At the back of a microscope objective, one piece must clamp the stack of lens cells and also limit the light bundle. Measured in mm from the mounting shoulder, positive towards the specimen:

- Barrel: internal M17 x 0.5 thread from its rear end at -4.5 to -0.5, then a 17.2 relief to 0.6, then a 16 bore.
- Last lens cell: press on its rear face at 1.0, between diameters 13.0 and 15.4. The lens inside bulges back to 1.53 and must not be touched.
- Light: the focal length is 45 and the aperture must be 0.10. Bundles tilt up to 3.5 degrees, and nothing but the limiting edge may clip them.
- It is tightened from the rear with a hand tool and must not stick out of the barrel.
- The 50 N knock on the objective's nose doesn't pass through here.
- No glare; 50,000 a year.

The limiting edge follows from the optics: 2 x 0.10 x 45 = 9 mm. I put it at the rear of the ring as a 0.8 mm thick stop and open the rest to 10 mm. A tilted bundle spreads to 9 + 2 x 5 x 0.061 = 9.6 mm over the ring's length, so it passes.

The ring is 5 mm long and lies from -4.0 to 1.0 mm, which keeps it 0.5 mm inside the barrel. The thread takes 2.8 mm of that, with chamfers at both ends for an easy start. A 15.5 mm nose then reaches into the bore and presses on the cell's rim, 0.5 mm short of the bulging lens.

Two 1.5 mm holes on a 13.2 mm circle take a pin spanner. Slots would cut into the thread or the stop; the holes leave material on both sides.

It is turned from C360 brass, drilled, and blackened against glare.

CAD program (OpenSCAD, mm):

```openscad
// Retaining ring. z = 0 is its rear face, at -4.0 from the mounting shoulder; z points towards the specimen.

$fn = 96;
eps = 0.01;

edge = 0.2;  // broken edges
ring_thread_d = 17;
ring_l = 5;
ring_thread_l = 2.8;
ring_nose_d = 15.5;
ring_bore = 10;
stop_d = 9;  // aperture stop: NA = 4.5 / 45
stop_t = 0.8;
spanner_d = 1.5;
spanner_depth = 1.5;
spanner_circle = 13.2;

// profiles as [diameter, z]
ring_outside = [
    [ring_thread_d - 4 * edge, 0],
    [ring_thread_d, 2 * edge],
    [ring_thread_d, ring_thread_l - 2 * edge],
    [ring_thread_d - 4 * edge, ring_thread_l],
    [ring_nose_d, ring_thread_l],
    [ring_nose_d, ring_l - edge],
    [ring_nose_d - 2 * edge, ring_l]
];
ring_inside = [
    [stop_d + 2 * edge, -eps],
    [stop_d + 2 * edge, 0],
    [stop_d, edge],
    [stop_d, stop_t],
    [ring_bore, stop_t],
    [ring_bore, ring_l + eps]
];

// The face between a profile and the axis.
module half_section(profile) {
    polygon(concat(
        [[0, profile[0][1]]],
        [for (p = profile) [p[0] / 2, p[1]]],
        [[0, profile[len(profile) - 1][1]]]
    ));
}

module spanner_holes() {
    for (a = [0, 180])
        rotate([0, 0, a])
            translate([spanner_circle / 2, 0, -eps])
                cylinder(d = spanner_d, h = spanner_depth + eps);
}

difference() {
    rotate_extrude() half_section(ring_outside);
    rotate_extrude() half_section(ring_inside);
    spanner_holes();
}
```
